On a cryopump's vent valve, nothing yet stops the user from unscrewing the needle completely and letting air rush in. Your part closes the top of the valve's body and is that stop.

Take the body's top end as datum. The body has an outside thread M16 x 1 from 3 to 8 mm below it, a plain 14 mm end above the thread, and an 18 mm shoulder 10 mm below the datum. The needle's stem, 5.95 mm, passes up the middle, turns and slides by 4 mm. Its 10 mm collar arrives at the datum when the valve is fully open. The knob's underside comes down to 8 mm above the datum.

A hand turns the knob with up to 1 N·m, which drives the collar up with about 1,000 N·mm / (0.2 x 10 mm) = 500 N. The needle has its own seal, so this part sees only room air. 300 a year.

It is a cap nut with a hole in its roof, drilled and tapped in 20 mm hexagon bar of 304. The bar's flats take a spanner, so the nut can be tightened harder than the knob can turn it.

The roof is 3 mm thick and rests on the body's end. Its 6.2 mm hole lets the stem turn and slide freely but holds back the 10 mm collar. The collar's 500 N shears the roof over pi x 10 x 3 = 94 mm², about 5 MPa. With the valve shut, 5 mm remain between roof and knob.

The skirt reaches 9 mm down and stops 1 mm above the body's shoulder, so the roof seats first and sets the needle's lift exactly. The M16 x 1 thread ends 2 mm below the roof. The last 1.5 mm of the bore is 15 mm across and clears the body's plain end. No seal is needed.

The model, in CadQuery:

```python
"""Vent nut."""

from math import cos, radians
import cadquery as cq

PITCH = {3: 0.5, 4: 0.7, 5: 0.8, 6: 1, 8: 1.25, 10: 1, 12: 1.75, 14: 1.5, 16: 1, 18: 1, 24: 1.5}
VENT_NUT_M = 16
NEEDLE_D = 6
VENT_NUT_AF, VENT_NUT_L, VENT_NUT_ROOF, VENT_NUT_LEAD = 20, 12, 3, 1.5


def bore(d, z0, z1):
    return cq.Workplane("XY", origin=(0, 0, z0)).circle(d / 2).extrude(z1 - z0)


def core(m):
    return round(m - PITCH[m] + 0.01, 1)


result = (
    cq.Workplane("XY", origin=(0, 0, VENT_NUT_ROOF - VENT_NUT_L))
    .polygon(6, VENT_NUT_AF / cos(radians(30)))
    .extrude(VENT_NUT_L)
    .cut(bore(VENT_NUT_M, VENT_NUT_ROOF - VENT_NUT_L, -VENT_NUT_LEAD))
    .cut(bore(core(VENT_NUT_M), -VENT_NUT_LEAD, 0))
    .cut(bore(NEEDLE_D + 0.2, 0, VENT_NUT_ROOF))
)
```
